Seven shelves slide in a vacuum oven, each on a pair of these, one on either side wall.

1. The chamber is 600 mm wide and 607 deep. Shelves are 584 mm square underneath, and stand 6 mm off the back wall when home. Their side rims flare out to 1.5 mm from the walls.
2. Seats are 82.6 mm apart in height. Nothing may hang more than 20 mm below its seat, to leave room for trays.
3. The goods weigh 10 kg and the shelf 2 kg. With the shelf three quarters out, the front end of each rail carries 120 N.
4. Two ears on the shelf's back edge, 12 to 42 mm from the walls and 62 mm above its seat, must then catch under the part above, with 60 N each.
5. Up to 250 °C, vacuum, water and ethanol vapour; wiped by hand. Heat should pass from wall to shelf.
6. 4,200 a year.

It has to be a seat, a stop for the ears below and a path for heat, and still be easy to wipe. One folded strip of 1.5 mm stainless 304 does all of this.

A flange 15 mm high lies along the wall, for welding and to take up heat. From its top a ledge runs 20 mm inward. The shelf's underside begins 8 mm from the wall; less the bends' radii, about 8 mm of it rests flat on each ledge. The last fold turns a lip down at 45°, out to 28 mm from the wall. It stiffens the free edge and laps the ears by 16 mm. Its lower edge is 9 mm below the seat, so the ears rise about 11.5 mm before they catch, and the shelf tips by some 5°.

The section opens downward, so no liquid collects under the ledge. Above it, the bend's outer radius of 3 mm leaves a groove along the wall, which would hold about 1 ml. It must be filled with weld over its whole length; the flange's lower edge stays open, so that the gap behind it can be pumped out. At 576 mm long it carries nearly the whole shelf. It is polished and passivated.

The model, in build123d:

```python
"""Shelf rail. x = 0 is the wall, z = 0 the seat and y = 0 the rail's middle.

RAIL_FROM and RAIL_TO count from the cabinet's front, 5 mm ahead of the chamber's; the rail ends 8 mm off the back wall."""

from build123d import *

RAIL_T, RAIL_H, RAIL_LEDGE, RAIL_LIP, RAIL_FROM, RAIL_TO = 1.5, 15, 20, 8, 28, 604


def folded(points, t, plane, radius=None):
    """The section of a folded sheet: the metal lies left of the line through the points; the inside radius is t unless given."""
    radius, near = radius or t, [Vector(p) for p in points]
    lefts = [Vector(a.Y - b.Y, b.X - a.X).normalized() for a, b in zip(near, near[1:])]
    corners = list(zip([lefts[0], *lefts], [*lefts, lefts[-1]]))
    far = [p + (a + b) * (t / (1 + a.dot(b))) for p, (a, b) in zip(near, corners)]
    with BuildSketch(plane) as sketch:
        Polygon(*near, *far[::-1], align=None)
        for p, q, (a, b) in list(zip(near, far, corners))[1:-1]:
            inside, outside = (q, p) if a.cross(b).Z > 0 else (p, q)
            fillet(sketch.vertices().sort_by_distance(inside)[0], radius)
            fillet(sketch.vertices().sort_by_distance(outside)[0], radius + t)
    return sketch.sketch


with BuildPart() as part:
    section = folded([(RAIL_LEDGE + RAIL_LIP, -RAIL_LIP), (RAIL_LEDGE, 0), (0, 0), (0, -RAIL_H)], RAIL_T, Plane.XZ)
    extrude(section, (RAIL_TO - RAIL_FROM) / 2, both=True)

result = part.part
```
